- Top and both sides of a shielded receptacle for eight plug-in modules; it earths and carries the other pieces.
- Datum: x from the rear end (mouths at 62.5), y from the centre plane, z from the outer top face. The board's face is at z 25.5.
- Inside width 56.75. Three upright walls, 0.25 thick, at y -14.25, 0 and 14.25 send tabs up through the top: 1.7 wide at x 7 and 31, 1.3 wide at x 54.5.
- Separators inside send tabs 1.9 wide and 0.25 thick through each side at x 35.1 and 49, z 9.325 and 15.875. They stand 1.1 beyond the side before they are folded.
- Connector housings have side ribs at z 4.4 to 7.0, x 0.3 to 14.6, to be held up and down.
- A floor plate and a rear cover snap onto the sides; a thin front collar slides over them.
- Plated holes of 1.05 at x 19, 27, 35, 43 and 51 under each side. No solder.
- At each side, two modules may pull the separator with 90 N each. Air must pass; holes at most 3.
- 200,000 a year.

The separators' tabs stick out 1.1 on both sides, so a finished U could not slide over them. The shell is therefore stamped from nickel silver 0.25 in a progressive die with its walls 10 degrees open, and a second die closes them at assembly. The side slits are 0.5 high for tabs of 0.25, which leaves room for the arc of the closing wall.

Each side ends in five eye-shaped pins, 1.25 wide for the 1.05 holes, so the eye, whose corners meet the round hole at a width of 1.02, closes by 0.23 and stays pressed against the plating. They lie in the wall's plane and need no bend.

Two tabs folded 0.75 inwards from each side lie above and below the housing's rib. Lances cut from the same sheet catch the floor plate and cover, so no fasteners are added. Round vents of 2.0 keep within the 3 mm limit, and so do the windows left by the folded tabs: they are 2.4 x 1.7, which is 2.94 from corner to corner. Tabs 3.2 wide in windows of 3.9 x 2.45 would leave 4.6 and exceed the limit by 1.6, so the tabs are 1.7 wide. Each takes 1.26 of its window's height when flat, which leaves 0.44 for the punch at its tip.

The model, in FreeCAD:

```python
"""Shell, upside down: its roof lies at z 0 and its pins point to +z, towards the board."""

from math import cos, radians, sin, sqrt
import FreeCAD as App
import Part
from FreeCAD import Vector

T, R = 0.25, 0.25  # sheet, inside radius
LENGTH, HEIGHT = 62.5, 25.2
PORT_W, PORT_H = 14.0, 8.95
PITCH = PORT_W + T
MID = HEIGHT / 2
COLUMNS = [(i - 1.5) * PITCH for i in range(4)]
DIVIDERS = [-PITCH, 0, PITCH]
WALL = 2 * PITCH  # middle of a side wall
BELLY = MID - T - PORT_H  # from mid-height to the belly side of a port
PLATE = BELLY - T / 2  # and to the middle of a separator plate
RIM = HEIGHT - T - R  # wall edges end where the bends over them begin
EDGE = T + R
SLIT = T + 0.2
SWING_ROOM = 0.05  # the walls' slits are so much higher, for the arc that they close on
PINS = [19 + 8 * i for i in range(5)]
PIN = dict(width=1.25, beam=0.3, neck=0.5, height=2.8)
SHOULDER = 1.5
VENT, VENT_SPREAD = 2.0, 3.8
VENTS_A, VENTS_B = [7.5, 16.7, 25.6, 34.5, 42.9], [11.7, 21.2, 29.2, 38.8, 46.6]
SIDE_VENTS = {2.5: [*VENTS_A[2:], 51], 6.5: VENTS_B[1:], MID: VENTS_A, 18.4: VENTS_A, 21.0: VENTS_B}
FLOOR_VENTS, FLOOR_VENT_STEP = 39.2, 5.7
ROOF_VENT_ROWS = 5
FLOOR_REAR = 14.6
STOP_X, STOP_W, STOP_REACH = 21.3, 1.6, 0.6  # a wall tab that places the floor plate
LUG = 1.8
REAR_RIM, RIM_NICKS = 25.1, [9.6, 12.2]
FLOOR_LANCES = [(x, 22.6, -90, 1.3, 1.1, 0.4) for x in (25.4, 41.4)]
COVER_LANCES = [(2.6, z, 0, 1.8, 1.4, 0.3) for z in (5.0, 18.2)]
COLLAR_LANCES = [(54.5, MID + s * 6.35, 180, 1.3, 1.1, 0.3) for s in (-1, 1)]
LANCES = FLOOR_LANCES + COVER_LANCES + COLLAR_LANCES
TAB_W = 1.7
ROOF_TABS = [7, 31]
COLLAR_TAB, COLLAR_TAB_W = 54.5, 1.3
SIDE_TABS = [35.1, 49]
SIDE_TAB_W = 1.9
GUIDES, GUIDE_W, GUIDE_REACH = [(7.3, 7.2), (12.5, 4.2)], 1.7, 0.75
GUIDE_WINDOW_W, GUIDE_WINDOW_H, GUIDE_ROOT = 2.4, 1.7, 0.55  # the window stays below 3 from corner to corner

OUTSIDE = -WALL - T / 2  # outer face of the wall


def prism(points, direction):
    """A polygon, extruded."""
    return Part.Face(Part.makePolygon([*points, points[0]])).extrude(direction)


def strip(x, width, root, z, y):
    """Sheet that runs in the wall from height root to z and there bends inward, as far as y."""
    h = T / 2
    side = 1 if root > z else -1
    cy, cz = -WALL + h + R, z + side * (h + R)  # centre of the bend

    def at(py, pz):
        return Vector(x - width / 2, py, pz)

    def bend(r):
        """Start, middle and end of an arc from the wall to the bent part."""
        d = r * sqrt(0.5)
        return at(cy - r, cz), at(cy - d, cz - side * d), at(cy, cz - side * r)

    outer, inner = bend(R + T), bend(R)
    root_out, root_in = at(-WALL - h, root), at(-WALL + h, root)
    end_out, end_in = at(y, z - side * h), at(y, z + side * h)
    profile = Part.Wire([
        Part.LineSegment(root_out, outer[0]).toShape(),
        Part.Arc(*outer).toShape(),
        Part.LineSegment(outer[2], end_out).toShape(),
        Part.LineSegment(end_out, end_in).toShape(),
        Part.LineSegment(end_in, inner[2]).toShape(),
        Part.Arc(inner[2], inner[1], inner[0]).toShape(),
        Part.LineSegment(inner[0], root_in).toShape(),
        Part.LineSegment(root_in, root_out).toShape(),
    ])
    return Part.Face(profile).extrude(Vector(width, 0, 0))


def span(u0, u1, v0, v1):
    """A rectangle of wall between two pairs of limits."""
    return Part.makeBox(u1 - u0, T, v1 - v0, Vector(u0, OUTSIDE, v0))


def wall_hole(x, z, radius):
    """A round cutter through the wall."""
    return Part.makeCylinder(radius, T, Vector(x, OUTSIDE, z), Vector(0, 1, 0))


def roof_slit(x, y, length):
    """A cutter for a slit in the roof, centred on x, y."""
    return Part.makeBox(length, SLIT, T, Vector(x - length / 2, y - SLIT / 2, 0))


def eye(u, width, beam, neck, height):
    """An eye-of-the-needle pin that stands on the wall's edge towards the board."""
    stem = prism(
        [
            Vector(u + a, OUTSIDE, HEIGHT + b)
            for a, b in [
                (-neck / 2, 0), (neck / 2, 0), (neck / 2, 0.85 * height),
                (neck / 3, height), (-neck / 3, height), (-neck / 2, 0.85 * height),
            ]
        ],
        Vector(0, T, 0),
    )
    middle = Vector(u, OUTSIDE, HEIGHT + 0.48 * height)

    def oval(a, b):
        ellipse = Part.Ellipse(middle + Vector(0, 0, b), middle + Vector(a, 0, 0), middle)
        return Part.Face(Part.Wire([ellipse.toShape()])).extrude(Vector(0, T, 0))

    outer = oval(width / 2, 0.42 * height)
    inner = oval(width / 2 - beam, 0.42 * height - 1.2 * beam - 0.05)
    return stem.fuse(outer).cut(inner)


def staggered(first, step, rows):
    """Vent places of all columns as (along, y): two and one in turn."""
    return [(first + i * step, c + y) for c in COLUMNS for i in range(rows) for y in ([0] if i % 2 else [-VENT_SPREAD, VENT_SPREAD])]


# half of the roof and one side wall
body = strip((EDGE + LENGTH) / 2, LENGTH - EDGE, RIM, T / 2, 0)
body = body.fuse(span(EDGE, FLOOR_REAR - 0.1, RIM, REAR_RIM))
body = body.fuse(span(0, EDGE, MID - LUG / 2, MID + LUG / 2))
for u in PINS:
    body = body.fuse(span(u - SHOULDER / 2, u + SHOULDER / 2, RIM, HEIGHT)).fuse(eye(u, **PIN))
body = body.removeSplitter()

body = body.cut([wall_hole(x, z, VENT / 2) for z, xs in SIDE_VENTS.items() for x in xs])
for x in SIDE_TABS:
    for s in (-1, 1):
        z = MID + s * PLATE + SWING_ROOM / 2
        w, h = SIDE_TAB_W + 0.2, SLIT + SWING_ROOM
        body = body.cut(span(x - w / 2, x + w / 2, z - h / 2, z + h / 2))
body = body.cut([wall_hole(x, REAR_RIM, 0.25) for x in RIM_NICKS])

for x, z, heading, w, l, barb in LANCES:
    c, s = cos(radians(heading)), sin(radians(heading))
    tip = sqrt(l * l - barb * barb) - l / 2
    origin = Vector(x - s * w / 2, -WALL, z + c * w / 2)
    across = Vector(s * w, 0, -c * w)
    window = [(-l / 2, -T / 2), (l / 2, -T / 2), (l / 2, T / 2), (-l / 2, T / 2)]
    lance = [(-l / 2, -T / 2), (tip, barb - T / 2), (tip, barb + T / 2), (-l / 2, T / 2)]
    window, lance = [
        prism([origin + Vector(a * c, -b, a * s) for a, b in points], across) for points in (window, lance)
    ]
    body = body.cut(window).fuse(lance)

# the tabs that are folded out of the guide windows
for x, z in GUIDES:
    root = z + GUIDE_ROOT
    body = body.cut(span(x - GUIDE_WINDOW_W / 2, x + GUIDE_WINDOW_W / 2, root - GUIDE_WINDOW_H, root))
    body = body.fuse(strip(x, GUIDE_W, root, z, GUIDE_REACH + T / 2 - WALL))

body = body.cut(span(STOP_X - STOP_W / 2 - 0.3, STOP_X + STOP_W / 2 + 0.3, RIM - 0.4, RIM))
body = body.fuse(strip(STOP_X, STOP_W, RIM - 0.4, HEIGHT - T / 2, STOP_REACH + T / 2 - WALL))

body = body.fuse(body.mirror(Vector(0, 0, 0), Vector(0, 1, 0)))  # the far side

for y in (-PITCH, PITCH):
    body = body.fuse(Part.makeBox(EDGE, LUG, T, Vector(0, y - LUG / 2, 0)))
body = body.removeSplitter()

# vents and slits of the roof
body = body.cut([
    Part.makeCylinder(VENT / 2, T, Vector(x, y, 0))
    for x, y in staggered(FLOOR_VENTS - 3 * FLOOR_VENT_STEP, FLOOR_VENT_STEP, ROOF_VENT_ROWS)
])
body = body.cut([roof_slit(x, y, TAB_W + 0.2) for x in ROOF_TABS for y in DIVIDERS])
body = body.cut([roof_slit(COLLAR_TAB, y, COLLAR_TAB_W + 0.2) for y in DIVIDERS])

result = body.removeSplitter()
Part.show(result)
```
